The outlet valve of a small diaphragm pump is a steel reed, 0.1 mm thick, 7 mm wide and 20 mm long with round ends, held by an M3 screw 13 mm from the centre of a 5 mm valve hole. This part lies on the reed under a 7 mm washer and nut. It must clamp the reed's root along a straight line and stop its lift at 1.0 to 1.3 mm over the hole. Reed and keeper share a sunk seat 7.5 mm wide. At 2 bar the gas presses the reed with about 4 N, 1,400 times a minute, and carries water and ethanol vapour. The pump has two such valves, which makes 6,000 keepers a year.

The keeper has the reed's own outline, 20 × 7 mm with a 3.2 mm hole. The walls of the sunk seat then hold both in line, and no second screw is needed.

It is flat up to 3.6 mm from the screw, just past the washer's edge, and bends up there by 7°. The bend is the straight clamping line. Over the valve the lift is (13 − 3.6) × tan 7° = 1.15 mm.

Stainless 304, 1 mm thick, stands the vapours and is stiff enough: 4 N × 9.4 mm on a 7 × 1 mm section gives 32 MPa. Stamping with one bend suits 6,000 a year. The burr faces away from the reed, where it could start a crack.

The part in CadQuery (millimetres):

```python
"""Reed keeper. Clamps the outlet reed along a straight edge and ends its lift. The walls of the sunk seat keep it in line."""

import cadquery as cq

REED_L = 13
REED_W = 7
REED_HOLE = 3.2
REED_ROOT, REED_LIFT, KEEPER_T, KEEPER_BEND_R = 3.6, 7, 1, 1  # from its root a reed lifts so many degrees, the outlet reed onto its keeper


def reed_blank(thickness):
    return (
        cq.Workplane("XY")
        .pushPoints([(REED_L / 2, 0)])
        .slot2D(REED_L + REED_W, REED_W)
        .pushPoints([(0, 0)])
        .circle(REED_HOLE / 2)
        .extrude(thickness)
    )


blank, root = reed_blank(KEEPER_T), cq.Workplane("YZ", origin=(REED_ROOT, 0, 0))
bend_z = KEEPER_T + KEEPER_BEND_R

heel = blank.copyWorkplane(root).split(keepBottom=True)
bend = (
    cq.Workplane("YZ", origin=(REED_ROOT, 0, 0))
    .moveTo(0, KEEPER_T / 2)
    .rect(REED_W, KEEPER_T)
    .revolve(REED_LIFT, (0, bend_z), (-1, bend_z))
)
tip = (
    blank.copyWorkplane(root)
    .split(keepTop=True)
    .rotate((REED_ROOT, 0, bend_z), (REED_ROOT, -1, bend_z), REED_LIFT)
)

result = heel.union(bend).union(tip)
```
